A pool cleaner's hose floats, with about 21 g of lift per metre, and close to the cleaner it must not. We want a piece that the owner clips on anywhere along the hose by hand, that stays where it is put, and that sinks a little over a metre of hose.

The hose is ribbed: 45 mm over the ribs, 36.8 mm in the valleys, with a pitch of 5.3 mm; halfway down, a valley is about 1.8 mm wide. The grip comes from a bent spring steel band that is already settled. It is an open hoop over 270 degrees, 48 mm in mean diameter, 1 mm thick and 24 mm wide. Your part surrounds it and must keep it off the hose and off the liner.

It lies in chlorinated water and drags over vinyl. Two go in each kit, 60,000 a year.

Something that drags over vinyl and hides a spring should be rubber. I press CR round the band in a mould that parts at the equator.

The body is 34 mm long, 63 mm across in the middle and 50 mm at the ends, so it rolls over the liner without an edge. That is about 28.5 cm³ of rubber: at 1.4 g/cm³ it weighs 11 g in water, and the steel adds 19. The 30 g sink 1.4 m of hose.

The bore is 44.4 mm, a little tight on the ribs, with 1.3 mm of rubber under the band. A rib 1.6 mm wide reaches down to 40.6 mm and lies in one valley, so the weight can't slide. The mouth is about 30 mm wide at the bore and flares outward to guide it onto the hose; rubber covers the band's ends.

Six small recesses remain where the mould holds the band centred. They bare its edges to the water, so corrosion there needs a soak test.

CAD program (CadQuery, mm):

```python
"""Hose weight."""

import cadquery as cq

DRAFT = 0.75  # degrees, on the mouth and the band's seats
HOSE_CREST_R = 22.5
WEIGHT_R, WEIGHT_END_R, WEIGHT_LENGTH, WEIGHT_GAP = 31.5, 25, 34, 30
WEIGHT_RIB_R, WEIGHT_RIB_WIDE = 20.3, 1.6  # a rib lies between two of the hose's
BAND_R, BAND_THICK, BAND_WIDE, BAND_ANGLE, BAND_SEATS = 24, 1, 24, 270, (-100, 0, 100)


def turned(profile):
    """A body of revolution about z from its corners (radius, z)."""
    return cq.Workplane("XZ").polyline(profile).close().revolve(360, (0, 0, 0), (0, 1, 0))


def make_weight_band():
    return (
        cq.Workplane("XZ")
        .moveTo(BAND_R, 0)
        .rect(BAND_THICK, BAND_WIDE)
        .revolve(BAND_ANGLE, (0, 0, 0), (0, 1, 0))
        .rotate((0, 0, 0), (0, 0, 1), 270 - BAND_ANGLE / 2)
    )


def band_seats():
    """The marks of the lands on which the band sits in the mould"""
    inside, edge, end = BAND_R - BAND_THICK / 2, BAND_WIDE / 2, WEIGHT_LENGTH / 2 + 1
    sector = cq.Workplane("XY").center(0, -BAND_R).rect(3, BAND_R).extrude(end, taper=-DRAFT)
    land = (
        turned([(WEIGHT_RIB_R, edge - 2), (inside, edge - 2), (inside, edge), (BAND_R - 0.1, edge), (BAND_R, end), (WEIGHT_RIB_R, end)])
        .intersect(sector)
        .mirror("XY", union=True)
    )
    return [land.rotate((0, 0, 0), (0, 0, 1), turn) for turn in BAND_SEATS]


def weight_blank():
    """The hose weight with its band."""
    bore, half, rib_half = HOSE_CREST_R - 0.3, WEIGHT_LENGTH / 2, WEIGHT_RIB_WIDE / 2
    weight = (
        cq.Workplane("XZ")
        .moveTo(WEIGHT_END_R, -half)
        .threePointArc((WEIGHT_R, 0), (WEIGHT_END_R, half))
        .lineTo(bore + 0.3, half)
        .lineTo(bore, rib_half + 0.3)
        .lineTo(WEIGHT_RIB_R, rib_half)
        .lineTo(WEIGHT_RIB_R, -rib_half)
        .lineTo(bore, -rib_half - 0.3)
        .lineTo(bore + 0.3, -half)
        .close()
        .revolve(360, (0, 0, 0), (0, 1, 0))
        .cut(weight_gap())
    )
    for seat in band_seats():
        weight = weight.cut(seat)
    return weight


def weight_gap():
    """The mouth that clips over the hose, flared as a lead-in."""
    return (
        cq.Workplane("XY")
        .polyline([(-WEIGHT_GAP / 2 + 3, 10), (WEIGHT_GAP / 2 - 3, 10), (WEIGHT_GAP / 2 + 7, WEIGHT_R + 2), (-WEIGHT_GAP / 2 - 7, WEIGHT_R + 2)])
        .close()
        .extrude(WEIGHT_LENGTH / 2 + 1, taper=-DRAFT)
        .mirror("XY", union=True)
    )


result = weight_blank().cut(make_weight_band())
```
